The connector plate on our motor has a spare port that must be closed against hose water. The port is 16 mm across. Round it is a recess, 21 mm wide and 1.2 mm deep, with an 18 x 1.5 mm O-ring. Four M3 threads, 7 mm deep, lie on a 19.8 mm square round the port's centre, and we use M3 x 8 screws there. The flange of the next connector begins 14 mm from the port's centre. A customer may later want the port, so the closure has to come off again. One a motor, 400 a year.

A flat square plate is enough. It is 26 mm wide, which covers the recess and leaves 1 mm to the next flange. Its corners are rounded by 3.1 mm, concentric with the 3.4 mm screw holes.

The screws fix the thickness from one side: an 8 mm screw in a 7 mm thread needs more than 1 mm under its head. At 2 mm it enters 6 mm and can't bottom before it clamps. The plate presses the O-ring down by 0.3 mm, a fifth of its cord.

The material is 5052-H32, which stands water well, with paint over it. Laser cutting makes outline and holes in one go without a tool, and tumbling takes off the edges before painting.

CAD program (FreeCAD, mm):

```python
"""Blanking plate. Closes the spare M23 port."""

import FreeCAD as App
import Part
from FreeCAD import Vector


def square_of(x, y, centre=(0, 0)):
    return [(centre[0] + a * x / 2, centre[1] + b * y / 2) for a, b in ((1, 1), (-1, 1), (-1, -1), (1, -1))]


FEEDBACK_FLANGE = (26, 3, 19.8, 3.4)
BLANK_T = 2


def panel_flange(width, square, hole, thickness):
    plate = Part.makeBox(width, width, thickness, Vector(-width / 2, -width / 2, 0))
    corners = [e for e in plate.Edges if e.BoundBox.ZLength > thickness / 2]
    plate = plate.makeFillet((width - square) / 2, corners)
    holes = [Part.makeCylinder(hole / 2, thickness + 2, Vector(x, y, -1)) for x, y in square_of(square, square)]
    return plate.cut(holes)


result = panel_flange(FEEDBACK_FLANGE[0], *FEEDBACK_FLANGE[2:], BLANK_T)
Part.show(result)
```
